This is the frame of a small servo; 30,000 a year. Heights are from its lower seam, x runs back from the output axis.
- Covers meet it at 0 and 17, outline 40.5 × 20.3, front at x −10. Four 2 mm screws pass at x −7.8 and 28.3, y ±7.75.
- Motor, 16 × 17, hangs from 10.6 at x 20.725: pilot 5 × 1.2, M1.6 screws at y ±5.5, pinion 4.5 across up to 14.6.
- Sensor, 9.6 square × 4.7, hangs from 10.6 on the axis; 5 × 1 bush and 3.5 shaft upward. A strap across its back takes two 1.7 × 5 screws at x 0.8, y ±6.4.
- Bearing, bore 6, from 13.9 to 16.9 on the axis; 100 N radial.
- 1.5 mm pins: x 11.275, from 8 to 28; x 20.725, from 16 to 28.
- Wheels: radius 7.8 on the first pin, 12.4 to 13.5; radius 8.0 on the second from 13.9, hollow to radius 3.7 up to 19.9.
- Output wheel, radius 8.6, from 16.2. Its lug, 2.4 wide, radius 7.3, from 14.3: stop it 9° past ±150°.
- Circuit board's top at −7; 1.7 × 5 screws at x 7.3, y ±6, and 1.3 mm holes for locating pegs at x −3.3, y ±6.4.
- The lead's grommet, flanges 7.5 wide × 5 high, sits in the lower cover's front wall, centred at −2, and reaches 0.5 above the seam.
- Small label, 33 × 15.2 × 0.1, on the +y face, centred at x 10.25 and height 9.

Motor and sensor hang below and gears run above, so a 1.5 mm deck divides the piece. It is moulded in PA6-GF30 from both ends, the mould halves parting at the upper seam, with 0.5° of draft and no slides.

A hollow boss of 5.99 mm carries the bearing and lets the sensor's shaft through. At its root 100 N × 3.3 mm on about 25 mm³ gives 13 MPa. One side is flat, to clear the first wheel.

The second pin stands over the motor, so a tower of 3.5 mm radius encloses the pinion and opens toward the wheel that it drives. Pin seats are 0.01 mm tight and 4.3 and 3.8 mm deep.

The stop block is 2.4 mm wide and begins 6.5 mm from the axis, which gives contact at 159°. Below, a curved cradle backs the motor, a frame with crush ribs keeps the sensor from turning, and four posts carry the board. Lips 0.8 mm high centre both covers.

CAD program (CadQuery, mm):

```python
"""Middle case. The lower seam, from which the brief counts heights, is at z = 11 here; x and y are the brief's."""

from math import cos, radians, tan
import cadquery as cq

LENGTH = 40.5
WIDTH = 20.3
FRONT = -10
REAR, CENTRE = FRONT + LENGTH, FRONT + LENGTH / 2
LOW_SEAM, HIGH_SEAM = 11, 28
CORNER_R = 1.1
DRAFT = 0.5
SLOPE = tan(radians(DRAFT))
WALL, THIN_WALL, RIB, INSIDE_R = 1.5, 1.2, 0.9, 0.4  # the thin walls tie the board's posts to the case
FLOOR = WALL
LIP_INSET, LIP_HEIGHT, LIP_DRAFT = 0.85, 0.8, 3  # half lap at both seams
LIP_EDGE_R = 0.2
LIP_GAP = 2.2  # each way from the output axis, where the output gear comes near the walls
LEAD_IN = 0.3
CRUSH_RIB_R = 0.3
CRUSH = 0.1
SLIP = 0.01
PIN_PRESS = 0.01  # the gear pins are tight in the middle case, and slide into the top cover
HOLE_EDGE = 2.2
HOLE_ROW = 15.5 / 2
CORNER_HOLES = [(x, y) for x in (FRONT + HOLE_EDGE, REAR - HOLE_EDGE) for y in (-HOLE_ROW, HOLE_ROW)]
PILLAR_R = 2
CLEARANCE_D, CLEARANCE_WAIST = 2.2, 20  # the core pins of the middle case meet at the waist
LABEL_T, LABEL_R = 0.1, 1.2
SMALL_LABEL_SIZE, SMALL_LABEL_Z = (33, 15.2), 20
MESHES = [(0.3, 12, 51), (0.3, 11, 52), (0.45, 9, 33), (0.55, 11, 30)]
CENTRES = [module * (small + large) / 2 for module, small, large in MESHES]
LONG_PIN_X = CENTRES[3]
SHORT_PIN_X = LONG_PIN_X + CENTRES[1]
MOTOR_X = LONG_PIN_X + CENTRES[0]
DECK = 23.1
DECK_UNDER = DECK - FLOOR
FLOAT = 0.2  # end float of the gears on each pin, shared among their thrust faces
WHEEL_GAP, CASE_GAP = 2 * FLOAT, 0.3  # from a wheel to the next one, and to what stands still
FIRST_FACE = 1.1
SECOND_FACE = 1.9
FIRST_Z = DECK + CASE_GAP
SECOND_Z = FIRST_Z + FIRST_FACE + WHEEL_GAP
THIRD_Z = SECOND_Z + SECOND_FACE + WHEEL_GAP
PIN_D, LONG_PIN, SHORT_PIN, PIN_TOP = 1.5, 20, 12, 39
PIN_BOSS_R, PIN_LEAD_IN = 1.9, 0.2
LONG_PIN_Z, SHORT_PIN_Z = PIN_TOP - LONG_PIN, PIN_TOP - SHORT_PIN
TOWER_R, TOWER_BORE, TOWER_ROOF, TOWER_SHOULDER, TOWER_TOP = 3.5, 4.9, 26, 27.2, 30.8
TOWER_FACE = MOTOR_X - 1.5  # flat, open toward the first wheel
BEARING_BORE = 6
BEARING_WIDTH = 3
SHOULDER_D = 6.6
LOW_BEARING_Z = SECOND_Z
RELIEF_R = 8.85  # room for the output gear in the middle case
LUG_WIDTH = 2.4
STOP_R = 6.5
MOTOR_D, MOTOR_LENGTH, MOTOR_FACE = 16, 17, DECK_UNDER
MOTOR_BOSS_D = 5
MOTOR_BOSS_HEIGHT = 1.2
MOTOR_SCREWS = [(0, y) for y in (-5.5, 5.5)]
CRADLE_ANGLE, CRADLE_END, FIT, PILOT_FIT = 50, 14, 0.1, 0.04
POT_SIZE, POT_HEIGHT, POT_BUSH_D, POT_BUSH_HEIGHT = 9.6, 4.7, 5, 1
POT_SHAFT_D = 3.5
POT_FRAME, POT_FRAME_RIB = 3, 3.2  # depth of the frame; its ribs stand near the corners, and keep the body from turning
STRAP_X = 0.8
STRAP_HOLES = [(0, y) for y in (-6.4, 6.4)]
POT_SCREWS = [(STRAP_X + x, y) for x, y in STRAP_HOLES]
PILOT_D = 1.4
POT_BACK = DECK_UNDER - POT_HEIGHT
MOTOR_GAP = 0.6
BOARD_TOP = MOTOR_FACE - MOTOR_LENGTH - MOTOR_GAP
BOARD_SCREWS, SCREW_POST_R = [(7.3, y) for y in (-6, 6)], 1.7
BOARD_PEGS, PEG_POST_R, PEG_D, PEG_LENGTH = [(-3.3, y) for y in (-6.4, 6.4)], 1.2, 1.2, 1.8
MOTOR_SCREW = (1.6, 3, 3.2, 1.3)
SMALL_SCREW = (1.7, 5, 3, 1.1)


def level(z):
    return cq.Workplane("XY", origin=(0, 0, z))


def rounded(length, width, radius):
    return cq.Sketch().rect(length, width).vertices().fillet(radius)


def block(z, height, x_span, y_span, angle=DRAFT):
    """Block between two x and two y at the level z, its sides leaning in from there."""
    (x0, x1), (y0, y1) = x_span, y_span
    return level(z).center((x0 + x1) / 2, (y0 + y1) / 2).rect(x1 - x0, y1 - y0).extrude(height, taper=angle)


def discs(z, places, radius, height):
    """Round posts, their sides leaning in from the level z."""
    return level(z).pushPoints(places).circle(radius).extrude(height, taper=DRAFT)


def turned(*corners):
    """Round feature about Z, from the corners (radius, z) of its half section."""
    return cq.Workplane("XZ").polyline(corners).close().revolve(360, (0, 0, 0), (0, 1, 0))


def placed(feature, places):
    shape = feature.val()
    return cq.Workplane("XY").pushPoints(places).eachpoint(lambda loc: shape.moved(loc))


def room(z, inset=WALL, pillar=PILLAR_R, corner_r=INSIDE_R + 0.2):
    """Outline of the inside of the case between its four screw pillars."""
    x_out, y_out = LENGTH / 2 - inset, WIDTH / 2 - inset
    x_in, y_in = LENGTH / 2 - HOLE_EDGE - pillar, HOLE_ROW - pillar
    quarter = [(x_out, y_in), (x_in, y_in), (x_in, y_out)]
    corners = [
        *quarter,
        *[(-x, y) for x, y in reversed(quarter)],
        *[(-x, -y) for x, y in quarter],
        *[(x, -y) for x, y in reversed(quarter)],
    ]
    plan = cq.Wire.makePolygon([cq.Vector(CENTRE + x, y, z) for x, y in corners], close=True)
    plan = plan.fillet2D(pillar, [v for v in plan.Vertices() if abs(v.X - CENTRE) < x_in + 0.01 and abs(v.Y) < y_in + 0.01])
    return plan.fillet2D(corner_r, [v for v in plan.Vertices() if min(x_out - abs(v.X - CENTRE), y_out - abs(v.Y)) < 0.01])


def hollow(mouth, floor):
    """The room as a drafted solid, rounded at its floor."""
    lean = SLOPE * abs(floor - mouth)
    plans = [room(mouth), room(floor, WALL + lean, PILLAR_R + lean, INSIDE_R + 0.2 - lean)]
    solid = cq.Solid.makeLoft(plans, True)
    return cq.Workplane(obj=solid).faces(">Z" if floor > mouth else "<Z").edges().fillet(INSIDE_R)


def socket(places, diameter, mouth, floor, lead_in=LEAD_IN):
    """Cutters for straight seats with a lead-in."""
    way = 1 if floor > mouth else -1
    r = diameter / 2
    return placed(turned((0, mouth), (r + lead_in, mouth), (r, mouth + way * lead_in), (r, floor), (0, floor)), places)


def crush_ribs(places, mouth, floor):
    """Round ribs, which taper away toward a seat's mouth."""
    ramp = mouth + (0.5 if floor > mouth else -0.5)
    return placed(turned((0, mouth), (CRUSH_RIB_R - CRUSH, mouth), (CRUSH_RIB_R, ramp), (CRUSH_RIB_R, floor), (0, floor)), places)


def cored(places, diameter, narrow, wide):
    """Cutters for holes with draft, of that diameter at the height narrow."""
    r = diameter / 2
    return placed(turned((0, narrow), (r, narrow), (r + SLOPE * abs(wide - narrow), wide), (0, wide)), places)


low_lip, high_lip = LOW_SEAM - LIP_HEIGHT, HIGH_SEAM + LIP_HEIGHT
boss_top, thrust_pad = LOW_BEARING_Z + BEARING_WIDTH, FIRST_Z - FLOAT / 3
motor_screws = [(MOTOR_X + x, y) for x, y in MOTOR_SCREWS]

case = (
    level(HIGH_SEAM)
    .center(CENTRE, 0)
    .placeSketch(rounded(LENGTH, WIDTH, CORNER_R))
    .extrude(LOW_SEAM - HIGH_SEAM, taper=DRAFT)
)

# Locating lips. They run between the pillars, and break off for the grommet and the output gear
lip_front, lip_rear = FRONT + HOLE_EDGE + PILLAR_R + 1, REAR - HOLE_EDGE - PILLAR_R - 1
lip_side = HOLE_ROW - PILLAR_R - 1
across = (LIP_INSET - WIDTH / 2, WIDTH / 2 - LIP_INSET)
front_end, rear_end = (FRONT + LIP_INSET, FRONT + 2 * WALL), (REAR - 2 * WALL, REAR - LIP_INSET)
high_spans = [
    ((lip_front, -LIP_GAP), across),
    ((LIP_GAP, lip_rear), across),
    (front_end, (-lip_side, -LIP_GAP)),
    (front_end, (LIP_GAP, lip_side)),
    (rear_end, (-lip_side, lip_side)),
]
low_spans = [((lip_front, lip_rear), across), (rear_end, (-lip_side, lip_side))]
for x_span, y_span in high_spans:
    case = case.union(block(HIGH_SEAM, LIP_HEIGHT, x_span, y_span, LIP_DRAFT).faces(">Z").edges().fillet(LIP_EDGE_R))
for x_span, y_span in low_spans:
    case = case.union(block(LOW_SEAM, -LIP_HEIGHT, x_span, y_span, LIP_DRAFT).faces("<Z").edges().fillet(LIP_EDGE_R))
case = case.cut(hollow(high_lip, DECK)).cut(hollow(low_lip, DECK_UNDER))

# Above the deck: ribs, stop block, hollow boss for the lower bearing, thrust pad
case = case.union(level(DECK).box(RIB, WIDTH - WALL, 1, centered=(True, True, False)))
case = case.union(block(DECK, THIRD_Z - CASE_GAP - DECK, (FRONT + WALL / 2, -STOP_R), (-LUG_WIDTH / 2, LUG_WIDTH / 2)))
case = case.cut(cored([(0, 0)], 2 * RELIEF_R, THIRD_Z - CASE_GAP, high_lip))
seat = (BEARING_BORE - SLIP) / 2
case = case.union(
    turned(
        (0, DECK),
        (SHOULDER_D / 2 + 0.05, DECK),
        (SHOULDER_D / 2, LOW_BEARING_Z),
        (seat, LOW_BEARING_Z),
        (seat, boss_top - LEAD_IN),
        (seat - LEAD_IN, boss_top),
        (0, boss_top),
    )
)
case = case.cut(  # flat, to clear the first wheel
    level(DECK).center(seat + 0.05, 0).box(1, SHOULDER_D, LOW_BEARING_Z - DECK, centered=(False, True, False))
)
case = case.union(level(DECK).center(LONG_PIN_X, 0).circle(PIN_BOSS_R).extrude(thrust_pad - DECK))
# Tower over the motor pinion, which carries the short pin
for foot, top, radius in ((DECK, TOWER_SHOULDER, TOWER_R), (TOWER_SHOULDER, TOWER_TOP, PIN_BOSS_R)):
    case = case.union(discs(foot, [(SHORT_PIN_X, 0)], radius, top - foot))
case = case.cut(
    cq.Workplane("XZ")
    .polyline(
        [
            (TOWER_FACE - TOWER_R, DECK),
            (TOWER_FACE, DECK),
            (TOWER_FACE + SLOPE * (TOWER_TOP - DECK), TOWER_TOP),
            (TOWER_FACE - TOWER_R, TOWER_TOP),
        ]
    )
    .close()
    .extrude(TOWER_R, both=True)
)

# Under the deck: the motor's cradle, and on its back the boss for the long pin
inner, outer = MOTOR_D / 2 + FIT, MOTOR_D / 2 + FIT + RIB + 0.2
wall = (WIDTH - WALL) / 2 - 0.2
end = MOTOR_X - inner * cos(radians(CRADLE_ANGLE))
back = MOTOR_X - outer * cos(radians(CRADLE_ANGLE)) - 0.6
cradle_height = CRADLE_END - DECK_UNDER
cradle = (
    discs(DECK_UNDER, [(MOTOR_X, 0)], outer, cradle_height)
    .intersect(block(DECK_UNDER, cradle_height, (MOTOR_X - outer - 1, end), (-outer - 1, outer + 1)))
    .union(block(DECK_UNDER, cradle_height, (back, end), (-wall, wall)))
    .union(discs(DECK_UNDER, [(LONG_PIN_X, 0)], PIN_BOSS_R, LONG_PIN_Z - RIB - DECK_UNDER))
    .cut(cored([(MOTOR_X, 0)], 2 * inner, DECK_UNDER, CRADLE_END))
)
case = case.union(cradle)
# Frame for the potentiometer, and bosses for its strap, which end flush with its back
pocket = POT_SIZE + 2 * FIT
case = case.union(
    level(DECK_UNDER).placeSketch(rounded(pocket + 2 * RIB, pocket + 2 * RIB, RIB)).extrude(-POT_FRAME, taper=DRAFT)
)
case = case.union(
    level(DECK_UNDER).center(STRAP_X, 0).rect(2 * SCREW_POST_R, WIDTH - WALL).extrude(-POT_HEIGHT, taper=DRAFT)
)
# Posts for the board, each tied to its wall
for places, radius in ((BOARD_SCREWS, SCREW_POST_R), (BOARD_PEGS, PEG_POST_R)):
    case = case.union(discs(DECK_UNDER, places, radius + SLOPE * (DECK_UNDER - BOARD_TOP), BOARD_TOP - DECK_UNDER))
    for x, y in places:
        y_span = (y, (WIDTH - WALL) / 2) if y > 0 else ((WALL - WIDTH) / 2, y)
        case = case.union(block(DECK_UNDER, LOW_SEAM + 1 - DECK_UNDER, (x - THIN_WALL / 2, x + THIN_WALL / 2), y_span))
case = case.union(discs(BOARD_TOP, BOARD_PEGS, PEG_D / 2, -PEG_LENGTH).faces("<Z").edges().fillet(INSIDE_R))
case = case.cut(level(POT_BACK).rect(pocket, pocket).extrude(POT_HEIGHT, taper=DRAFT))
rib = POT_SIZE / 2 + CRUSH_RIB_R - CRUSH / 2
ribs = [(x, y) for x in (-POT_FRAME_RIB, POT_FRAME_RIB) for y in (-rib, rib)]
case = case.union(crush_ribs([*ribs, *[(y, x) for x, y in ribs]], DECK_UNDER - POT_FRAME, DECK_UNDER))

# Bores
case = case.cut(socket([(0, 0)], POT_BUSH_D + FIT, DECK_UNDER, DECK_UNDER + POT_BUSH_HEIGHT + FIT))
case = case.cut(cored([(0, 0)], POT_SHAFT_D + 0.15, boss_top, DECK_UNDER))
for places, mouth in ((POT_SCREWS, POT_BACK), (BOARD_SCREWS, BOARD_TOP)):
    case = case.cut(cored(places, PILOT_D - 0.05, mouth + SMALL_SCREW[1], mouth))
case = case.cut(socket([(MOTOR_X, 0)], MOTOR_BOSS_D + PILOT_FIT, MOTOR_FACE, MOTOR_FACE + MOTOR_BOSS_HEIGHT + FIT))
case = case.cut(cored([(MOTOR_X, 0)], TOWER_BORE, TOWER_ROOF, MOTOR_FACE))
case = case.cut(cored(motor_screws, MOTOR_SCREW[0] + 0.2, DECK, MOTOR_FACE))
case = case.cut(socket([(LONG_PIN_X, 0)], PIN_D - PIN_PRESS, thrust_pad, LONG_PIN_Z, PIN_LEAD_IN))
case = case.cut(socket([(SHORT_PIN_X, 0)], PIN_D - PIN_PRESS, TOWER_TOP, SHORT_PIN_Z, PIN_LEAD_IN))
case = case.cut(cored(CORNER_HOLES, CLEARANCE_D, CLEARANCE_WAIST, HIGH_SEAM))
case = case.cut(cored(CORNER_HOLES, CLEARANCE_D, CLEARANCE_WAIST, LOW_SEAM))
# Field for the small label, open toward the lower seam
label_z = SMALL_LABEL_Z - 1
broad_face = cq.Plane(
    origin=(CENTRE, WIDTH / 2 - SLOPE * (HIGH_SEAM - label_z), label_z), xDir=(1, 0, 0), normal=(0, 1, -SLOPE)
)
case = case.cut(
    cq.Workplane(broad_face)
    .placeSketch(rounded(SMALL_LABEL_SIZE[0] + 0.4, SMALL_LABEL_SIZE[1] + 2.2, LABEL_R))
    .extrude(-LABEL_T)
)

result = case
```
